This is the inner, lower half of a kettle's lid. It carries hinge, latch and seal. Heights are from the collar's top face, positions from the jug's axis.

- Collar: top face from radius 42.6 to 44.8 mm; bore radius 41 mm; a ledge inside it, radius 38.5 mm, from -7.2 to -5.7.
- Hinge: 2 mm pin, 57 mm back, at +7.1, between ears 15 mm apart. A coil spring 8 mm long sits on it and pushes the lid open.
- Latch: 12 mm wide, 3 mm thick, top at -7.45, sliding 4 mm. Its nose, 9 mm wide and 4 mm deep, leaves at the front. A 6.5 mm spring pushes it from behind.
- Seal: a silicone ring on a 38 mm radius, just under the collar's top. Its lip bends upward on closing and must not be pinched.
- Lifting plunger: its toe, 3.4 mm wide, reaches out to the ledge 25 degrees off the front and drops 3.5 mm.
- Upper lid: two 2.9 mm screws from below, 10 mm before and behind the axis. Its underside is a dome that peaks at +15.7. Three ribs under it, 5.4 mm apart, bear on the tray 43 mm back and bring it the load of the open lid's stop.

It sees steam and 10,000 openings, each ending on a stop. 200,000 a year.

The front of the lid swings outward by about 1 mm as it rises, so the tray can't be a plain cylinder. Its side tapers from 38 mm at the seal to under 36 mm at the bottom, and passes the ledge with about 1 mm to spare.

A flange rests on the collar with its outer rim only. Inside the rim a groove 0.9 mm deep gives the seal's lip room to bend. A bead 0.2 mm proud keeps the seal on.

Two rails carry the latch, a window passes its nose, a slot passes the plunger's toe, and ribs pocket the latch's spring. Two 3 mm holes drain condensate.

The hinge arm is 22 mm wide and ends in two knuckles with the spring between them. Three buttresses stiffen its root. The knuckles are still the weak spot, so the 10,000 openings must be tested.

It is injection moulded in PP, which stands steam. One slide forms the window, another the hinge bore.

The model, in CadQuery:

```python
"""Lid tray. The collar's top face is at z = 213.4, not 0; z points up, x to the front, and the jug's axis is x = y = 0."""

import math
import cadquery as cq

SHEET, WALL = 0.5, 2.0  # stainless skins and mouldings
CLEAR = 3.2
TOP_Z = 212
MOUTH_R = 43
COLLAR_Z = 206.2
COLLAR_LEDGE = 207.7
COLLAR_TOP = 213.4
EAR_Y = 7.5
CROWN_Z = 231.6
DOME_R = 79
RIDGE_W = 19
BUTTON_Z = 235.8
CARRIER_T = 2
TRAY_Z = 199
TRAY_R = 38
ARM_H = 4.5
ARM_W = 22
LIP_ROOM = 0.9
BEAD_Z = 210.4
HINGE_X = -57
HINGE_Z = 220.5
PIN_D = 2
SPRING_SLOT = 4.1
BUTTRESS_X = -43
BUTTRESS_PITCH = 5.4
LATCH_T = 3
NOSE_W = 9
NOSE_H = 4
LID_SCREWS = [(-10, 0), (10, 0)]
SPRING_D = 6.5
SEAT_X = -33
PLUNGER_R = 29.8
PLUNGER_TURN = 25
TOE_R = 39.3
TOE_W = 3.4
TOE_H = 2.2
COIL_R = 4
COIL_WIRE = 1
LATCH_TOP = COLLAR_Z - 0.25
RIM_Z = TOP_Z + 0.4
DECK_Z = TRAY_Z + WALL
LEG_SEAT = HINGE_X + COIL_R + COIL_WIRE / 2


def turned(points):
    """A solid of revolution about z from corners (radius, height), or (radius, height, fillet)."""
    outline = [corner[:2] for corner in points]
    s = cq.Sketch().polygon(outline + outline[:1])
    for r, z, radius in (corner for corner in points if len(corner) == 3):
        s = s.reset().vertices(cq.NearestToPointSelector((r, z, 0))).fillet(radius)
    return cq.Workplane("XZ").placeSketch(s.reset()).revolve(360, (0, 0, 0), (0, 1, 0))


def prism(points, half):
    """A side outline (x, z), half wide to each side."""
    return cq.Workplane("XZ", origin=(0, half, 0)).polyline(points).close().extrude(2 * half)


def dome(x, y):
    """Height of the lid: a dome, with a ridge that runs back to the handle."""
    sag = lambda r: r * r / (2 * DOME_R) + r ** 4 / (8 * DOME_R ** 3)
    ridge = sag(x) * math.exp(-abs(y / RIDGE_W) ** 3) if x < 0 else 0
    return CROWN_Z - sag(math.hypot(x, y)) + ridge


def under_dome(depth):
    """All that lies deeper than depth under the lid's outer face."""
    def point(x, y):
        normal = cq.Vector(dome(x - 0.5, y) - dome(x + 0.5, y), dome(x, y - 0.5) - dome(x, y + 0.5), 1).normalized()
        return cq.Vector(x, y, dome(x, y)) - normal * depth
    ribs = [
        cq.Edge.makeSpline([point(x, y) for y in range(-57, 58, 6)], parameters=list(range(20)))
        for x in range(-60, 61, 10)
    ]
    skin = cq.Solid.makeLoft([cq.Wire.assembleEdges([rib]) for rib in ribs]).Faces()[0]
    return cq.Workplane(obj=cq.Solid.extrudeLinear(skin, cq.Vector(0, 0, -90)))


def toe_slot(start):
    """Passes the plunger's toe, from the radius start outward."""
    length, width, depth = TOE_R - start, TOE_W + 0.4, 14
    spread = 2 * depth * math.tan(math.radians(0.6))
    return (
        cq.Workplane("XY", origin=(0, 0, COLLAR_LEDGE + TOE_H + 0.4))
        .transformed(rotate=(0, 0, PLUNGER_TURN))
        .center(start + length / 2, 0)
        .rect(length, width)
        .workplane(offset=-depth)
        .rect(length + spread, width + spread)
        .loft()
    )


def latch_window():
    return prism([(30, LATCH_TOP - NOSE_H - 0.1), (90, LATCH_TOP - NOSE_H - 0.1), (90, LATCH_TOP + 0.2), (30, LATCH_TOP + 0.2)], NOSE_W / 2 + 0.25)


def lip_groove():  # under the tray's flange: the seal's lip bends into it, and is not pinched when the hot lid has grown
    low, top = COLLAR_TOP - LIP_ROOM, COLLAR_TOP + LIP_ROOM
    return turned([(TRAY_R + 0.6, low), (MOUTH_R + 0.4, low), (MOUTH_R - 0.2, top), (TRAY_R + 1.2, top)])


deck, rail, hub, step, lip = DECK_Z, LATCH_TOP - LATCH_T, 2.9, -MOUTH_R - 3, COLLAR_TOP
rim, flange = MOUTH_R + 0.9, lip + LIP_ROOM + 1.4

tray = turned([
    (0, TRAY_Z), (TRAY_R - 2.3, TRAY_Z, 2.5), (TRAY_R - 0.6, BEAD_Z - 0.6), (TRAY_R - 0.05, BEAD_Z), (TRAY_R - 0.25, BEAD_Z + 0.3),  # a bead keeps the seal on
    (TRAY_R, lip), (rim, lip), (rim, flange - 1), (rim - 1.1, flange), (TRAY_R, flange, 0.5),  # its flange's rim stops on the collar
    (TRAY_R - 0.25, BUTTON_Z), (TRAY_R - 1.75, BUTTON_Z), (TRAY_R - WALL, lip), (TRAY_R - 3.4, deck, 0.5), (0, deck),
])

buttress_l = -TRAY_R - LEG_SEAT
buttresses = (
    cq.Workplane("XY", origin=(LEG_SEAT + 1 + buttress_l / 2, 0, lip + 1))
    .pushPoints([(0, -BUTTRESS_PITCH), (0, 0), (0, BUTTRESS_PITCH)])
    .rect(buttress_l, 2.2)
    .extrude(CROWN_Z - lip, taper=0.6)
)
tray = (
    tray.union(buttresses)
    .cut(prism([(LEG_SEAT, RIM_Z + ARM_H - 0.5), (step - 3.3, RIM_Z + ARM_H - 0.1), (BUTTRESS_X, CROWN_Z - 6), (BUTTRESS_X + 0.07, CROWN_Z), (LEG_SEAT, CROWN_Z)], EAR_Y))
    .intersect(under_dome(SHEET + CARRIER_T))
    .cut(latch_window())
    .cut(toe_slot(PLUNGER_R + 4.5))
)

rails = (
    cq.Workplane("XY", origin=(8.5, 0, deck))
    .pushPoints([(0, -(NOSE_W - 0.5) / 2), (0, (NOSE_W - 0.5) / 2)])
    .rect(39, 1.2)
    .extrude(rail - deck)
)
tray = tray.union(rails)

# pocket for the latch spring
for pitch, length in ((SPRING_D + 1.7, 7), (3.2, SEAT_X + TRAY_R - 2.7)):
    tray = tray.union(
        cq.Workplane("XY", origin=(2.7 - TRAY_R + length / 2, 0, deck))
        .pushPoints([(0, -pitch / 2), (0, pitch / 2)])
        .rect(length, 1.3)
        .extrude(7, taper=0.7)
    )

# hinge arm: a wide plate, a thicker middle, and two deep knuckles
knuckle = EAR_Y - 0.25
arm = (
    cq.Workplane("XZ", origin=(0, knuckle, 0))
    .center(HINGE_X, HINGE_Z)
    .circle(hub)
    .extrude(2 * knuckle)
    .union(prism([(HINGE_X - hub, HINGE_Z), (HINGE_X - hub + 0.4, RIM_Z + 3.5), (HINGE_X + 1, RIM_Z + 0.5), (LEG_SEAT + 1, RIM_Z + 0.5), (LEG_SEAT + 1, RIM_Z + ARM_H), (HINGE_X + 2.7, HINGE_Z + 1)], knuckle))
)
for half, high in ((ARM_W / 2, ARM_H - 1), (knuckle, ARM_H)):
    arm = arm.union(prism([(LEG_SEAT, RIM_Z), (step, RIM_Z), (step + 0.6, lip), (-30, lip), (-30, RIM_Z + high), (LEG_SEAT + 0.04, RIM_Z + high)], half))
arm = (
    arm.cut(prism([(HINGE_X - 5, TOP_Z), (LEG_SEAT, TOP_Z), (LEG_SEAT + 0.14, TOP_Z + 15), (HINGE_X - 5, TOP_Z + 15)], SPRING_SLOT))
    .cut(cq.Workplane("XY", origin=(0, 0, TRAY_Z)).circle(TRAY_R - WALL / 2).extrude(CROWN_Z - TRAY_Z))
    .cut(cq.Workplane("XZ", origin=(HINGE_X, 15, HINGE_Z)).circle(PIN_D / 2 + 0.1).extrude(30))
)

tray = tray.union(arm).cut(lip_groove())

screw_holes = cq.Workplane("XY", origin=(0, 0, TRAY_Z - 3)).pushPoints(LID_SCREWS).circle(CLEAR / 2).extrude(6)
drains = (  # condensate drains
    cq.Workplane("XY", origin=(8 - TRAY_R, 0, TRAY_Z - 3))
    .pushPoints([(0, -10), (0, 10)])
    .circle(1.5)
    .extrude(6)
)

result = tray.cut(screw_holes).cut(drains)
```
